We need a hanger for the floor sensors of a small indoor vehicle that follows a magnetic strip. The same piece must hold either the magnetic guide sensor (156 x 40 x 17 mm, 160 g) or the card reader (90 x 70 x 17 mm, 125 kHz).

Take the floor as datum. The chassis plate's underside is at 70 mm and has two M5 threads 98 mm apart across the vehicle. The sensor's lower face must be at 25 mm, so its top is at 42. Both sensors have two 4.5 mm through holes, 40 mm apart and centred, for M4 screws put in from below. A 5 mm lead comes in under the plate from front or rear and enters the middle of the sensor's top.

The fitter must be able to shift the guide sensor sideways by 1.5 mm each way to centre it on the strip. Nothing here may disturb a magnetic field. Dry rooms; 600 a year.

The field rules out steel, so I take 2 mm aluminium sheet, laser-cut and bent. It leaves the strip's steady field alone. The card reader's own field alternates at 125 kHz, and there the sheet on its back costs some range: before the series is cut, try whether the reader on its hanger still reads a card on the floor, 25 mm below it. The load is a sensor of 160 g, and the sheet carries it easily.

From 70 down to 42 mm is a drop of 28. A hat section gives it with four bends: two feet against the plate, and a flat crown against the sensor. It is 70 mm wide inside and 40 long, and its open ends let the lead in. A 12 mm hole in the crown passes the lead down into the sensor.

The feet have slots of 9 x 5.5 mm at 98 mm centres. An M5 screw can move 2 mm each way in them, which covers the 1.5 asked.

The sensor's screws come from below, and a loose nut inside the hat would be awkward to hold. Two 5.4 mm holes, 40 mm apart, take M4 clinch nuts instead. They are drilled after cutting, so that the nuts grip. Common clinch nuts are of magnetic steel and would sit right on the guide sensor, so order these nuts, and the M4 and M5 screws, in austenitic stainless steel.

The model, in CadQuery:

```python
"""Sensor hanger, drawn upside down: z = 0 is the chassis plate's underside, 70 mm above the floor, and +z points down."""

import cadquery as cq

SIDES = (-1, 1)  # right, left
CLEAR = {3: 3.4, 4: 4.5, 5: 5.5, 6: 6.6, 8: 9}  # ISO 273 clearance holes
CLINCH_HOLE = 5.4
HANGER = (70, 28, 22, 40)
HANGER_T = 2
FLOOR_SENSOR_SCREWS = 40

HANGER_PITCH = HANGER[0] + HANGER[2] + 6


def hat(width, height, foot, depth, t):
    """A hat section on z = 0, bent with an inside radius of one thickness; width and height are inside."""
    inner, outer = width / 2, width / 2 + t
    tip = inner + t / 2 + foot
    half = [(inner, height), (inner, 0), (tip, 0), (tip, t), (outer, t), (outer, height + t)]
    points = half + [(-x, z) for x, z in reversed(half)]
    body = cq.Workplane("XZ").polyline(points).close().extrude(depth / 2, both=True)

    bends = [(inner, height, t), (outer, height + t, 2 * t), (outer, t, t), (inner, 0, 2 * t)]
    for side in SIDES:
        for x, z, radius in bends:
            body = body.edges(cq.selectors.NearestToPointSelector((side * x, 0, z))).fillet(radius)
    return body


width, drop, foot, depth = HANGER
hanger = (
    hat(width, drop - HANGER_T, foot, depth, HANGER_T)
    # slots, to centre the sensor over the strip
    .copyWorkplane(cq.Workplane("XY"))
    .pushPoints([(side * HANGER_PITCH / 2, 0) for side in SIDES])
    .slot2D(9, CLEAR[5])
    .cutBlind(drop)
    .copyWorkplane(cq.Workplane("XY"))
    .pushPoints([(side * FLOOR_SENSOR_SCREWS / 2, 0) for side in SIDES])
    .circle(CLINCH_HOLE / 2)
    .cutBlind(drop)
    .copyWorkplane(cq.Workplane("XY"))
    .circle(6)
    .cutBlind(drop)
)

result = hanger
```
